A wave spring in a robot's wrist brake pushes with 39 N, and this small part passes that force to the motor shaft's bearing. It must reach the inner ring only, because the outer ring stands still while shaft, spring and seat turn at up to 3,030 rpm. From the inner ring's end face, the spring's lower end lies 1 mm up. The spring is 15.8 mm inside and 19.4 mm outside. The shaft measures 14.96 mm here, the inner ring is 18 mm outside, and the outer ring begins at 18.1 mm and is flush with it. A fixed plate round about has a 21.6 mm opening. It runs dry, and 12,000 are needed yearly for 4,000 arms with three each.

The spring is wider than the ring that may carry it, so a plain washer would rub on the bearing's outer ring. I use a stepped ring.

Its lower 0.4 mm is only 17.8 mm across and stands on the inner ring. Above that, a 0.6 mm flange widens to 19.8 mm and supports the spring over its full width, while staying 0.4 mm above the outer ring. The fixed plate is at least 0.9 mm away.

The bore is 15.04 mm, a loose slip fit, since the spring keeps the part down. C45 steel suits a flange this thin under a spring's crests. The step is turned from bar, which needs no tool for so small a ring, and the part is blackened against rust.

CAD program (CadQuery, mm):

```python
"""Small spring seat, drawn where it sits in the joint: the inner ring's end face lies at z = 10.5, and the spring is toward +z."""

import cadquery as cq

SLIP = 0.02
PLATE, PLATE_PILOT = 3, 1.5
BRAKE_GAP = 0.8  # from the released pin and its bush up to the star; wear of the friction rings widens it
BUSH_LENGTH = 8
BUSH_FLOOR = 1
BUSH_TOP = BUSH_LENGTH + BUSH_FLOOR - PLATE - PLATE_PILOT
WASHER = 1
LINING = 0.5

web = 2.5
ledge = -22  # the gear's seat
stack = 14
winding = 4
bearing_split_r, bearing_width = 9, 5
springs_fitted = 2.3
circlip_d = 15  # DIN 471

stack_from = ledge + web + 1.5 + winding
stack_to = stack_from + stack
seat = stack_to + winding + 1.5 + PLATE_PILOT
deck = seat + PLATE
rear_bearing = deck + 0.5 - bearing_width
bush_top = deck + BUSH_TOP
star = bush_top + BRAKE_GAP
spring_seat = star - LINING - WASHER - springs_fitted
end_r = circlip_d / 2

# It stands on the rear bearing's inner ring, and keeps the springs off the outer one.
neck_r, low = bearing_split_r - 0.1, rear_bearing + bearing_width
points = [
    (end_r + SLIP, low),
    (neck_r, low),
    (neck_r, low + 0.4),
    (neck_r + 1, low + 0.4),
    (neck_r + 1, spring_seat),
    (end_r + SLIP, spring_seat),
]

result = cq.Workplane("XZ").polyline(points).close().revolve(360, (0, 0), (0, 1))
```
